Along both edges of the carrier's load deck runs a trim that covers the ends of its cross bearers. Two a machine, 80 a year, the same piece for left and right.

Widths are from the centre plane, heights from the ground. Nine bearers, 186 mm apart, have their tops at 795 and end at ±350. Each has an M6 thread at ±304. The deck's top panel is 1,704 mm long and ends at ±285. The track cover below has its top at 645 and must stay free. A 3 mm aluminium plate closes each end of the deck and is welded to the trim.

The panel and bearers carry the load. The trim gets boots, scrapes and rain, and should stay light. Its upright face is to show the deck's five-bar tread pattern at two thirds of its size, to suit the thinner sheet.

An angle of thin sheet covers the edge and the bearer ends in one piece. I use 3 mm aluminium 5052, which bends and embosses without cracking, needs no paint and welds to the end plates. It is punched, embossed and then bent once.

The top leg is 70 mm wide, from 286 to 356 mm out. That leaves 1 mm to the panel and 3 mm between the bearers' ends and the upright leg. Nine 6.6 mm holes match the bearers.

The upright leg is 152 mm deep and ends 1 mm above the track cover. The length is 1,704 mm, like the panel.

The tread bars stand 1.2 mm proud on the upright leg only, so the screw heads on top sit flat. They keep at least 10 mm from the bend and 5 mm from the other edges. The bend line stays plain and folds straight.

The part in FreeCAD (millimetres):

```python
"""Deck side. z = 0 is its top face, 798 mm above the ground; x = 0 is its mid-length, and y = 0 the centre plane, with the part toward -y."""

import math
import FreeCAD as App
import Part
from FreeCAD import Vector

HULL_U = 350
SKIN_T, SKIN_R, SKIN_GAP = 3, 3, 3
SKIN_U = HULL_U + SKIN_GAP + SKIN_T
DECK_X = -20
DECK_L = 1704
DECK_SKIRT = 152
TREAD_CELL, TREAD_BARS, TREAD_PITCH = (62, 50), 5, 12
TREAD_L, TREAD_W, TREAD_H, TREAD_SHORTEST = 60, 4, 1.2, 20  # embossed in plain sheet
TREAD_MARGIN, TREAD_ROW = (14, 9), 78
DECK_BORDER = 70
BORDER_SCREW_U = 304
BEARER_PITCH = 186
BEARER_X = [DECK_X + k * BEARER_PITCH for k in range(-4, 5)]
CLEAR = {3: 3.2, 4: 4.5, 5: 5.5, 6: 6.6, 8: 9, 10: 11, 12: 13, 16: 17, 24: 24.5}


def polar(r, angle, x=0, y=0):
    return x + r * math.cos(math.radians(angle)), y + r * math.sin(math.radians(angle))


def setback(angle, t=SKIN_T, r=SKIN_R):
    """From the outer corner of a bend to where its radius starts."""
    return (r + t) * math.tan(math.radians(angle / 2))


def tread_bars(half_x, y0, y1, row, hand):
    """(x, y, angle, length) of each bar of the five-bar pattern, cut short at the borders of its field."""
    bars = []
    for i in range(-14, 15):
        for j in range(-8, 9):
            angle = 45 * hand * (1 if j % 2 else -1)
            for k in range(TREAD_BARS if (i + j) % 2 == 0 else 0):
                x, y = polar((k - (TREAD_BARS - 1) / 2) * TREAD_PITCH, angle + 90, i * TREAD_CELL[0], row + j * TREAD_CELL[1])
                dx, dy = polar(1, angle)
                ends = [sorted(((-half_x - x) / dx, (half_x - x) / dx)), sorted(((y0 - y) / dy, (y1 - y) / dy)), (-TREAD_L / 2, TREAD_L / 2)]
                a, b = max(e[0] for e in ends), min(e[1] for e in ends)
                if b - a >= TREAD_SHORTEST:
                    bars.append((*polar((a + b) / 2, angle, x, y), angle, int(b - a + 1e-6)))
    return bars


def side_bars():
    back = setback(90)
    return tread_bars(DECK_L / 2 - TREAD_MARGIN[1], TREAD_MARGIN[0], DECK_SKIRT - back - TREAD_MARGIN[1], TREAD_ROW - back, -1)


def tread_bar(length, width):
    """A bar with 45 degree flanks, its base on y = 0 and its crest toward -y."""
    x, z = length / 2, width / 2
    return Part.makeWedge(-x, -TREAD_H, -z, -z - TREAD_H, -x - TREAD_H,
                          x, 0, z, z + TREAD_H, x + TREAD_H)


def emboss(sheet, bars, y, top, t=SKIN_T, width=TREAD_W):
    """Raises the bars on the sheet's outer face, and sinks them into the inner one."""
    raised, sunk = [], []
    for u, v, angle, length in bars:
        for depth, tools in ((0, raised), (t, sunk)):
            bar = tread_bar(length, width)
            bar.Placement = App.Placement(Vector(u, y + depth, top - v), App.Rotation(Vector(0, 1, 0), angle))
            tools.append(bar)
    return sheet.fuse(raised).removeSplitter().cut(sunk)


back = setback(90)


def section(y, z):
    return Vector(-DECK_L / 2, y, z)


def bend(r, angle):
    """A point on the bend, at radius r from its centre."""
    return section(*polar(r, angle, -(SKIN_U - back), -back))


inner = SKIN_R
outer = SKIN_R + SKIN_T
edge = -(SKIN_U - DECK_BORDER)
profile = Part.Wire([
    Part.LineSegment(section(edge, 0), bend(outer, 90)).toShape(),
    Part.Arc(bend(outer, 90), bend(outer, 135), bend(outer, 180)).toShape(),
    Part.LineSegment(bend(outer, 180), section(-SKIN_U, -DECK_SKIRT)).toShape(),
    Part.LineSegment(section(-SKIN_U, -DECK_SKIRT), section(-SKIN_U + SKIN_T, -DECK_SKIRT)).toShape(),
    Part.LineSegment(section(-SKIN_U + SKIN_T, -DECK_SKIRT), bend(inner, 180)).toShape(),
    Part.Arc(bend(inner, 180), bend(inner, 135), bend(inner, 90)).toShape(),
    Part.LineSegment(bend(inner, 90), section(edge, -SKIN_T)).toShape(),
    Part.LineSegment(section(edge, -SKIN_T), section(edge, 0)).toShape(),
])
deck = Part.Face(profile).extrude(Vector(DECK_L, 0, 0))
deck = deck.cut([Part.makeCylinder(CLEAR[6] / 2, SKIN_T + 2, Vector(x - DECK_X, -BORDER_SCREW_U, -SKIN_T - 1)) for x in BEARER_X])
deck = emboss(deck, side_bars(), -SKIN_U, -back)

result = deck
Part.show(result)
```
